Each side of a robot's sprung drive frame needs one piece that keeps gearmotor and wheel bearings in line. Datum: the wheel axis.

- Inner face: gearmotor, 36 mm across, with a 22 mm locating boss on the axis and four M3 threads on a 28 mm circle, at 45°.
- Outer face: bearing housing with a 58 mm flange. On a 48 mm circle it has two 3 mm dowels, level with the axis, and four M4 screws, 30° above and below that level. They are driven from outside.
- Swing pin, 8 mm, in a flanged bush of 12 mm outside: 100 mm ahead, 13 mm below.
- Cross beam: two M5 screws 38 mm behind, 9.5 mm below and 17.5 mm above.
- A shelf 64 mm above the axis is the upper stop, to be met when the wheel has risen 10 mm.
- Load: 147 N up at the wheel, 27 mm outside the outer face.
- 2,000 a year, indoors.

Everything bolts to two parallel faces, so a flat plate will do: 5 mm 5052 aluminium, laser-cut. A laser hole is too rough to align a gearbox with its bearings. The boss hole, the bush hole and the two dowel holes are therefore reamed in one jig, the dowel holes 0.02 under size for a press fit.

The wheel twists the plate by 147 N x 29.5 mm = 4.3 N m on its way to the cross beam. Across the two housing screw holes 47 mm of the height is left, and the shear there is about 11 MPa.

A loose nut on the inner face would lie 2 mm from the motor, too close for a socket, so the four M4 holes are 5.4 mm, for clinch nuts. The screws then go in from outside.

The stop is a horn, rounded to a radius of 8 mm, 42 mm behind the axis. It stands 142 mm from the swing pin, so it rises 14 mm while the wheel rises 10. Its top is therefore 14 mm below the shelf. The plate is symmetric through its thickness and serves both sides.

CAD program (FreeCAD, mm):

```python
"""Drive bracket. One side of the drive frame. The gearbox's boss and the axle housing's dowels sit in holes that are reamed in one jig.
The origin is on the floor, 75 below the wheel axis; x runs through the plate, y to the back, z up."""

import math
import FreeCAD as App
import Part
from FreeCAD import Vector

WHEEL_D = 150
AXLE_Z = WHEEL_D / 2
SWING_Y = -100
SWING_Z = 62
BEAM_Y = 38
BEAM_Z = 79
BRACKET = [(-113, 51), (-20, 46), (20, 46), (50, 57), (50, 117), (34, 117), (22, 104), (-20, 104), (-113, 73)]  # side view
HORN_Y, HORN_Z, HORN_R = 42, 117, 8  # it meets the shelf when the wheels have risen 10
MOTOR_PCD = 28
MOTOR_BOSS = 22
HOUSING_DOWEL = (3, 8)
DOWEL_FIT = 0.02
HOUSING_PCD = 48
HOUSING_ANGLES = (60, 120, 240, 300)
BLOCK = 5
UPRIGHT_PORT = 13.5
CLINCH_HOLE = 5.4
BUSH_OD = 12  # outside diameter


def polar(r, angle):
    return r * math.cos(math.radians(angle)), r * math.sin(math.radians(angle))


def holes(d, spots):
    """Cylinders for round holes through the plate."""
    return [Part.makeCylinder(d / 2, BLOCK, Vector(0, y, z), Vector(1, 0, 0)) for y, z in spots]


def rounded(before, corner, after, r):
    """Start, middle and end of the arc that rounds a corner."""
    u = (before - corner).normalize()
    v = (after - corner).normalize()
    half = u.getAngle(v) / 2
    setback = r / math.tan(half)
    middle = corner + (u + v).normalize() * (r / math.sin(half) - r)
    return corner + u * setback, middle, corner + v * setback


BEAM_SCREWS = [(BEAM_Y, BEAM_Z + s * UPRIGHT_PORT) for s in (-1, 1)]
HOUSING_DOWELS = [polar(HOUSING_PCD / 2, a) for a in (90, 270)]
HOUSING_SCREWS = [polar(HOUSING_PCD / 2, a) for a in HOUSING_ANGLES]
MOTOR_SCREWS = [polar(MOTOR_PCD / 2, 45 + 90 * k) for k in range(4)]

round_axle = lambda points: [(-v, AXLE_Z + u) for u, v in points]

points = [Vector(0, y, z) for y, z in BRACKET]
corners = []
for i, p in enumerate(points):
    if p.z < HORN_Z:
        corners.append(rounded(points[i - 1], p, points[(i + 1) % len(points)], 8))
    else:
        corners.append((p,))

edges = []
for i, corner in enumerate(corners):
    if len(corner) == 3:
        edges.append(Part.Arc(*corner).toShape())
    start, end = corner[-1], corners[(i + 1) % len(corners)][0]
    if len(corner) == 1 and len(corners[(i + 1) % len(corners)]) == 1:
        # the horn is a half circle on the top edge
        edges.append(Part.Arc(start, Vector(0, HORN_Y, HORN_Z + HORN_R), end).toShape())
    else:
        edges.append(Part.LineSegment(start, end).toShape())

side = Part.Face(Part.Wire(edges))
bracket = side.extrude(Vector(BLOCK, 0, 0))
bracket = bracket.cut(
    holes(MOTOR_BOSS, [(0, AXLE_Z)])
    + holes(BUSH_OD, [(SWING_Y, SWING_Z)])
    + holes(HOUSING_DOWEL[0] - DOWEL_FIT, round_axle(HOUSING_DOWELS))
    + holes(3.4, round_axle(MOTOR_SCREWS))
    + holes(CLINCH_HOLE, round_axle(HOUSING_SCREWS))
    + holes(5.5, BEAM_SCREWS)
)

result = bracket
Part.show(result)
```
